A slide latch holds a rack door shut, and this part carries its slide in the door. Lengths run from the free-end edge of the door's hole toward the hinge; depths run from the door's front.

- Hole 42.6 x 22.4 mm in a coated sheet 1.62 mm thick. It must fit without tools or loose fasteners and hide the hole.
- Slide: 18.6 mm wide, from 0.15 to 10.35 deep, rear end at 32.8. It enters from the free end and travels 7.5 toward the hinge, to a stop.
- A finger works it in a pocket from 9.8 to 24.8.
- Two 0.6 mm teeth under the slide, at 29.5, must keep it in while the latch is out of the door.
- Spring: 8 mm outside, 6.6 inside, axis 6.1 deep, rear end at 40.3, up to 12.4 N.
- A tug on the door puts 50 N on the slide's nose at -11.2, away from the door's front.
- At most 16 mm deep; -10 to +60 °C; 4,000 a year.

The tug tips the slide, so the housing needs a bearing below it and one above. A bridge 2.5 mm thick crosses under the slide, and the bezel lies over its rear end. The bridge's first 2.4 mm fall away, so the load lands behind its edge: 50 × 24/19.6 = 61 N under the bezel and 111 N on the bridge.

I mould it in ABS, which gives the snap arms, guides and visible frame in one piece. The 45 x 28 mm bezel covers the hole, and its 21 x 19 window admits the finger.

Two toes hook under the hole's front edge. At the rear, slits free two arms whose barbs stand 0.8 mm proud. They bend in about 0.6 mm to pass the hole, then catch on a slope that bears on sheet 1.70 mm thick or more; the 1.62 mm sheet keeps 0.08 mm of play.

The slide's teeth catch behind the bridge. The rear wall at 40.3 is both its stop and the spring's seat, with a 6.2 mm peg to centre the coil. Side cores form the peg, slits and barbs.

The part in FreeCAD (millimetres):

```python
"""Latch housing. x runs from the bezel's free-end edge, 1.2 mm before the hole's; z rises from the door's front, so depths are negative."""

import math
import FreeCAD as App
import Part
from FreeCAD import Vector

T = 1.5  # the door's sheet, bare
BEZEL_L, BEZEL_W, BEZEL_T = 45, 28, 2
BEZEL_CORNER_R, BEZEL_EDGE_R = 2, 1.2
WINDOW_X0, WINDOW_X1, WINDOW_W = 11, 32, 19
WALL, DRAFT, INNER_R = 1.5, 1, 0.4  # of the housing; the slide's top is one WALL thick too
SHUT_OFF = math.tan(math.radians(3))  # lean of the faces on which the halves of a mould pass each other
PLAY, GUIDE_PLAY = 0.2, 0.15  # a side: across, and above and below the slider
SHEET_PLAY = 0.25  # for the sheet's tolerance and its two coats
CUTOUT_L = 42.6
FLOOR_Z, FLOOR_X1, FLOOR_T, FLOOR_R = -10.5, 31, 2.5, 1  # bridge that carries the slider
MOUTH_L, MOUTH_DIP = 3, 0.25  # its front falls away, so a tugged slider bears behind the edge
TOE_X, TOE_H, TOE_DROP = -1.5, 2.2, 0.6  # hooks under the hole's front edge
ARM_Z, SLIT_Z, SLIT_W, SLIT_R = -11, -5.5, 2, 0.9  # snap arms, and the slits that part them from the ribs under the bezel
BARB_L, BARB_H, BARB_LAND, BARB_FALL = 3.5, 0.8, 1, 0.2  # the catch falls outward, so that a thick sheet still fits
SEAT_X, SEAT_W, SEAT_ROOT, SEAT_TIP = 41.5, 14, 1.4, 1.1  # rear wall: spring seat and stop
HEEL_W, HEEL_H = 1.2, 4  # rib behind it that bears on the hole's rear edge
PEG_D, PEG_L, PEG_TAPER = 6.2, 1.5, 15
ARM_X1 = SEAT_X - PEG_L
CUTOUT_X0 = (BEZEL_L - CUTOUT_L) / 2
CUTOUT_X1 = CUTOUT_X0 + CUTOUT_L
UNDER_Z = -T - SHEET_PLAY  # toes and barbs lie behind the sheet
BOTTOM_Z = FLOOR_Z - FLOOR_T
SLIDER_TOP = -GUIDE_PLAY
SPRING_D = 8
SPRING_Z = (SLIDER_TOP - WALL + FLOOR_Z) / 2


def prism_x(corners, x0, length):
    """Outline in y and z, extruded along x from x0."""
    points = [Vector(x0, y, z) for y, z in corners]
    return Part.Face(Part.makePolygon(points + points[:1])).extrude(Vector(length, 0, 0))


def prism_y(corners, half):
    """Outline in x and z, extruded by half to either side of the middle."""
    points = [Vector(x, -half, z) for x, z in corners]
    return Part.Face(Part.makePolygon(points + points[:1])).extrude(Vector(0, 2 * half, 0))


def across(z, lean):
    """Corners of the room between the housing's side walls, from the bezel down to z, leaning out or in."""
    half = WINDOW_W / 2
    foot = half - lean * z * math.tan(math.radians(DRAFT))
    return [(-half, 0), (-foot, z), (foot, z), (half, 0)]


def well_section(x, floor_z):
    """Outline of the well at x, with its lower corners rounded."""
    top_l, _, foot, top_r = [Vector(x, y, z) for y, z in across(floor_z, -1)]
    reach = FLOOR_R * math.tan(math.radians(45 - DRAFT / 2))  # from the corner to the ends of its arc
    centre = foot + Vector(0, -reach, FLOOR_R)
    right = [
        foot + Vector(0, -reach, 0),
        centre + (foot - centre).normalize() * FLOOR_R,
        foot + (top_r - foot).normalize() * reach,
    ]
    left = [Vector(p.x, -p.y, p.z) for p in reversed(right)]
    curves = [
        Part.LineSegment(top_l, left[0]),
        Part.Arc(*left),
        Part.LineSegment(left[2], right[0]),
        Part.Arc(*right),
        Part.LineSegment(right[2], top_r),
        Part.LineSegment(top_r, top_l),
    ]
    return Part.Wire([curve.toShape() for curve in curves])


def housing_rooms(x0):
    """The well over the bridge, open to the window, and the rooms from x0 to the bridge and behind it, open to the rear."""
    bridge = prism_y([
        (WINDOW_X0, 0), (WINDOW_X0 - SHUT_OFF * BOTTOM_Z, BOTTOM_Z),
        (FLOOR_X1 + SHUT_OFF * BOTTOM_Z, BOTTOM_Z), (FLOOR_X1, 0),
    ], WINDOW_W)
    sections = [
        well_section(x, z)
        for x, z in ((WINDOW_X0, FLOOR_Z - MOUTH_DIP), (WINDOW_X0 + MOUTH_L, FLOOR_Z), (FLOOR_X1, FLOOR_Z))
    ]
    well = Part.makeLoft(sections, True, True)
    ends = prism_x(across(BOTTOM_Z, 1), x0, ARM_X1 - x0)
    return well.common(bridge), ends.cut(bridge)


side_y, front = WINDOW_W / 2 + WALL, CUTOUT_X0 + 2 * PLAY
barb_x, catch_z, seat_z = ARM_X1 - BARB_L, UNDER_Z + BARB_FALL / 2, SPRING_Z - SPRING_D / 2
well, ends = housing_rooms(TOE_X)

# bezel
inset = BEZEL_T * math.tan(math.radians(DRAFT))
corner_x0, corner_x1 = BEZEL_CORNER_R, BEZEL_L - BEZEL_CORNER_R
corner_y = BEZEL_W / 2 - BEZEL_CORNER_R
lengthwise = prism_x([
    (-BEZEL_W / 2, 0), (BEZEL_W / 2, 0),
    (BEZEL_W / 2 - inset, BEZEL_T), (-BEZEL_W / 2 + inset, BEZEL_T),
], corner_x0, corner_x1 - corner_x0)
crosswise = prism_y([(0, 0), (BEZEL_L, 0), (BEZEL_L - inset, BEZEL_T), (inset, BEZEL_T)], corner_y)
corners = []
for x, y, angle in (
    (corner_x1, corner_y, 0), (corner_x0, corner_y, 90),
    (corner_x0, -corner_y, 180), (corner_x1, -corner_y, 270),
):
    corner = Part.makeCone(
        BEZEL_CORNER_R, BEZEL_CORNER_R - inset, BEZEL_T, Vector(x, y, 0), Vector(0, 0, 1), 90
    )
    corners.append(corner.rotated(Vector(x, y, 0), Vector(0, 0, 1), angle))
housing = lengthwise.multiFuse([crosswise] + corners).removeSplitter()
top = max(housing.Faces, key=lambda face: face.CenterOfMass.z)
housing = housing.makeFillet(BEZEL_EDGE_R, top.Edges)

# window
window_sections = []
for z, flare in ((0, 0), (BEZEL_T, inset)):
    x0, x1, y = WINDOW_X0 - flare, WINDOW_X1 + flare, WINDOW_W / 2 + flare
    window_sections.append(Part.makePolygon([
        Vector(x0, -y, z), Vector(x1, -y, z), Vector(x1, y, z), Vector(x0, y, z), Vector(x0, -y, z),
    ]))
window = Part.makeLoft(window_sections, True, True)
housing = housing.cut(window)

# side walls with toes and snap arms, and the bridge between them
sides = prism_y([
    (front, 0), (front, UNDER_Z - TOE_DROP), (TOE_X, UNDER_Z), (TOE_X, UNDER_Z - TOE_H),
    (WINDOW_X0 / 2, BOTTOM_Z), (FLOOR_X1, BOTTOM_Z),
    (ARM_X1, ARM_Z), (ARM_X1, catch_z), (barb_x, catch_z), (barb_x, SLIT_Z - SLIT_W), (FLOOR_X1, SLIT_Z - SLIT_W),
    (FLOOR_X1, SLIT_Z), (barb_x - SLIT_W, SLIT_Z), (barb_x - SLIT_W, -SLIT_R), (barb_x, 0),
], side_y)
slit_edges = [
    edge for edge in sides.Edges
    if edge.BoundBox.YLength > side_y
    and SLIT_Z - SLIT_W - PLAY < edge.CenterOfMass.z < SLIT_Z + PLAY
]
sides = sides.makeFillet(SLIT_R, slit_edges)
housing = housing.fuse(sides).cut(well).cut(ends).removeSplitter()

# barbs
barb = prism_x([
    (side_y, ARM_Z), (side_y + BARB_H, catch_z - BARB_LAND),
    (side_y + BARB_H, catch_z - BARB_FALL), (side_y, catch_z),
], barb_x, BARB_L)
housing = housing.multiFuse([barb, barb.mirror(Vector(0, 0, 0), Vector(0, 1, 0))]).removeSplitter()

# rear wall
seat_middle = Part.makePolygon([
    Vector(SEAT_X, 0, BEZEL_T / 4), Vector(SEAT_X, 0, seat_z),
    Vector(SEAT_X + SEAT_TIP, 0, seat_z), Vector(SEAT_X + SEAT_ROOT, 0, BEZEL_T / 4),
    Vector(SEAT_X, 0, BEZEL_T / 4),
])
seat_end = Part.Face(seat_middle).makeOffset2D(-SEAT_W / 2 * math.tan(math.radians(DRAFT)), join=2).Wires[0]
seat_end = seat_end.translated(Vector(0, SEAT_W / 2, 0))
seat = Part.makeLoft([seat_middle, seat_end], True, True)
seat = seat.fuse(seat.mirror(Vector(0, 0, 0), Vector(0, 1, 0))).removeSplitter()
housing = housing.fuse(seat).removeSplitter()
seat_root = App.BoundBox(
    ARM_X1, -SEAT_W / 2 - PLAY, -PLAY,
    CUTOUT_X1, SEAT_W / 2 + PLAY, PLAY,
)
housing = housing.makeFillet(INNER_R, [edge for edge in housing.Edges if seat_root.isInside(edge.CenterOfMass)])

# heel, sloped to swing into the hole
heel = prism_y([
    (SEAT_X + SEAT_TIP, 0), (SEAT_X + SEAT_TIP, -HEEL_H),
    (CUTOUT_X1 - PLAY / 2, -T), (CUTOUT_X1 - PLAY / 2, 0),
], HEEL_W / 2)

# spring peg
peg = Part.makeCone(
    PEG_D / 2,
    PEG_D / 2 - (PEG_L + PLAY) * math.tan(math.radians(PEG_TAPER)),
    PEG_L + PLAY,
    Vector(SEAT_X + PLAY, 0, SPRING_Z),
    Vector(-1, 0, 0),
)

result = housing.fuse(heel).fuse(peg).removeSplitter()
Part.show(result)
```
